A laboratory chiller's right side joins its base, shelf, front, rear and top, and takes about 50 N from the loaded shelf. With x from the cabinet's centreline, y from its middle and z from the base's underside, base and shelf end at x = 123.6, y = −234 and y = 248.2, and are screwed at x = 81 in front and 114 behind, at z = 12 and 296; the fascia, 103.5 mm to its edge, has its face at y = −250 and M3 screws at x = 90, z = 340 and 490, seated at y = −235. Below the fascia, a louvre panel, 91 mm to its edge, and the air filter behind it, 76 mm to its edge with openings out to x = 70, lie on y = −235 too. The rear panel lies on y = 250 with screws at x = 97, z = 40, 270 and 505; the top's underside is at z = 539, its skirt screwed at y = ±212, z = 524.5; and a vent panel 406 mm long, with inward flanges 380 mm long, covers the side from base to shelf and must pass the fan's air. The tapping screws are 3.5 mm, the top's 2.9 mm. We need 1,500 a year.

One sheet of 1 mm DC01 steel can be side, front post and rear flange at once, so I laser-cut it, fold it four times and powder-coat it. The front wraps into a post 21 mm wide and 15 mm deep, then turns inward as a recessed flange on which the fascia seats. The folds make the thin sheet stiff along its height.

A window 386 mm long runs from the lower edge up to z = 306. It clears the vent panel's flanges by 3 mm at each end and leaves 10 mm of wall for the panel to lap.

The side's upper edge is 1 mm lower than the post's. The top therefore rests on the post and the rear flange, and its folded edge has room for its bend. Screws that pass through get 4 mm holes; the rear panel's and the top's bite into pilots of 2.7 and 2.3 mm.

The part in CadQuery (millimetres):

```python
"""Right wall."""

import cadquery as cq

WIDTH, DEPTH = 250, 500
FLOOR, SPLIT, HEIGHT = 50, 356, 590  # underside of base, underside of shelf, top face
SKIN, PLATE, RIM = 1, 2, 20  # panels; base, shelf and rear panel; flange height. Bends have an inside radius of one thickness
POST, RECESS = 21, 15
SIDE, FRONT, BACK = WIDTH / 2, -DEPTH / 2, DEPTH / 2
SEAT = FRONT + RECESS  # the walls' recessed flanges, on which fascia and louvre panel lie
MOUTH = 144
REAR_FLANGE = 35
REAR = BACK + PLATE
WINDOW_LENGTH = 386
PILOT = 2.7
CLEAR = 4
SMALL_PILOT = 2.3
FRAME_Z = (62, 346)  # holes in the flanges of base and shelf
FRONT_SCREWS = [(x, SEAT, z) for x in (-81, 81) for z in FRAME_Z]
BACK_SCREWS = [(x, BACK, z) for x in (-114, 114) for z in FRAME_Z]
REAR_SCREWS = [(x, REAR, z) for x in (-97, 97) for z in (90, 320, 555)]
FASCIA_SCREWS = [(x, SEAT + SKIN, z) for x in (-90, 90) for z in (390, 540)]
TOP_SCREW_Y, TOP_SCREW_Z = (-212, 212), 574.5


def holes(body, d, points, plane):
    """Holes through the sheet that lies at each point."""
    for x, y, z in points:
        body = body.cut(
            cq.Workplane(plane, origin=(x, y, z - FLOOR)).circle(d / 2).extrude(5, both=True)
        )
    return body


def bends(body, corners, radius):
    """Round the upright edges that stand at these corners."""
    def at_corner(edge):
        c = edge.Center()
        return any(abs(c.x - x) < 0.01 and abs(c.y - y) < 0.01 for x, y in corners)

    return body.edges("|Z").filter(at_corner).fillet(radius)


right = lambda screws: [p for p in screws if p[0] > 0]
post = SIDE - POST
height = HEIGHT - SKIN - FLOOR

# corners on the inside and the outside of the bends, from the mouth to the rear flange
inside = [
    (post, SEAT),
    (post + SKIN, FRONT + SKIN),
    (SIDE - SKIN, FRONT + SKIN),
    (SIDE - SKIN, BACK - SKIN),
]
outside = [(post + SKIN, SEAT + SKIN), (post, FRONT), (SIDE, FRONT), (SIDE, BACK)]

wall = (
    cq.Workplane("XY")
    .polyline(
        [(MOUTH / 2, SEAT), inside[0], *outside[1:], (SIDE - REAR_FLANGE, BACK)]
        + [(SIDE - REAR_FLANGE, BACK - SKIN), *reversed(inside[1:]), outside[0], (MOUTH / 2, SEAT + SKIN)]
    )
    .close()
    .extrude(height)
)
wall = bends(wall, inside, SKIN)
wall = bends(wall, outside, 2 * SKIN)

# the top rests on the posts; the side clears its bend
wall = wall.cut(
    cq.Workplane("XY", origin=(SIDE, 0, height - SKIN))
    .box(10, 2 * DEPTH, SKIN, centered=(True, True, False))
)
wall = wall.cut(
    cq.Workplane("XY", origin=(SIDE, 0, 0))
    .box(RIM, WINDOW_LENGTH, SPLIT - FLOOR, centered=(True, True, False))
)
wall = holes(wall, CLEAR, right(FRONT_SCREWS + BACK_SCREWS + FASCIA_SCREWS), "XZ")
wall = holes(wall, PILOT, right(REAR_SCREWS), "XZ")
wall = holes(wall, SMALL_PILOT, [(SIDE, y, TOP_SCREW_Z) for y in TOP_SCREW_Y], "YZ")

result = wall
```
